- A strip in a gas heater's surround, seen from the room just below the glass. Burner air, about 7 m³/h, enters through it.
- Datum: centre line, brick face, hearth.
- Side posts: inner faces 255.5 either side of centre; the strip joins both.
- Rail below: front face 21 in front of the brick, top 105 high.
- The glass's lower clamp stands 2 in front of the brick, from 165 high up.
- Three screws hold the surround, 111 high, at centre and 200 either side. Their 8 mm heads lie behind the strip, and a screwdriver has to reach them straight from the front.
- Yearly need: 3,000.

The surround has to lead from the rail's face back under the glass. A slope does that, and has room for the air holes. The strip rises flush with the rail's face from 113 to 144 mm. It then leans back 11 mm over a rise of 14.5, and ends in a flat ledge 3 mm in front of the brick, clear of the clamp.

Twenty-five 11 mm holes at 20 mm pitch fill the slope. They open 23.8 cm², so 7 m³/h passes at 0.8 m/s. Over 2 mm of flat metal remains between each hole and the bends.

The screws lie just below the strip's lower edge. Three notches of 7 mm radius, centred on them, let the screwdriver in.

It is 1 mm stainless 430, laser cut and bent twice, and brushed after it is welded between the posts.

The model, in CadQuery:

```python
"""Vent strip. z = 0 is its lower edge, 113 above the hearth; y = 0 is the brick face, and the room lies towards -y."""

import math
import cadquery as cq

T = 1
BEND_R = 1
SET = T + BEND_R  # outside radius of a bend
CASE_FRONT = -3
OPENING_X = 255.5
RAIL_FRONT = -21
VENT_Z, VENT_SLOPE, VENT_HOLE, VENT_PITCH, VENT_COUNT = (113, 144), (11, 14.5), 11, 20, 25
FASCIA_SCREW_X = (-200, 0, 200)
FASCIA_SCREW_Z = 111
NOTCH_R = 7

knee = VENT_Z[1] - VENT_Z[0]
y, z = VENT_SLOPE
top = knee + z
slope = math.atan2(z, y)

# Corners of the two bends, as (y, z)
outer = [(RAIL_FRONT + y, top), (RAIL_FRONT, knee)]
inner = [
    (RAIL_FRONT + y + T * math.tan(slope / 2), top - T),
    (RAIL_FRONT + T, knee - T * math.tan((math.pi / 2 - slope) / 2)),
]


def bend_edges(corners):
    """Selects the edges along x at these two corners."""
    a, b = [cq.selectors.NearestToPointSelector((0, *corner)) for corner in corners]
    return a + b


# Folded sheet
strip = (
    cq.Workplane("YZ")
    .polyline([
        (CASE_FRONT, top), *outer, (RAIL_FRONT, 0),
        (RAIL_FRONT + T, 0), *reversed(inner), (CASE_FRONT, top - T),
    ])
    .close()
    .extrude(OPENING_X, both=True)
    .edges(bend_edges(outer)).fillet(SET)
    .edges(bend_edges(inner)).fillet(BEND_R)
)

# Vent holes, square to the slope
vents = (
    cq.Workplane(cq.Plane(origin=(0, RAIL_FRONT + y / 2, knee + z / 2), xDir=(1, 0, 0), normal=(0, -z, y)))
    .rarray(VENT_PITCH, 1, VENT_COUNT, 1)
    .circle(VENT_HOLE / 2)
    .extrude(1.5 * T, both=True)
)

# for the screwdriver
notches = (
    cq.Workplane("XZ", origin=(0, RAIL_FRONT, FASCIA_SCREW_Z - VENT_Z[0]))
    .pushPoints([(x, 0) for x in FASCIA_SCREW_X])
    .circle(NOTCH_R)
    .extrude(2 * T, both=True)
)

result = strip.cut(vents).cut(notches)
```
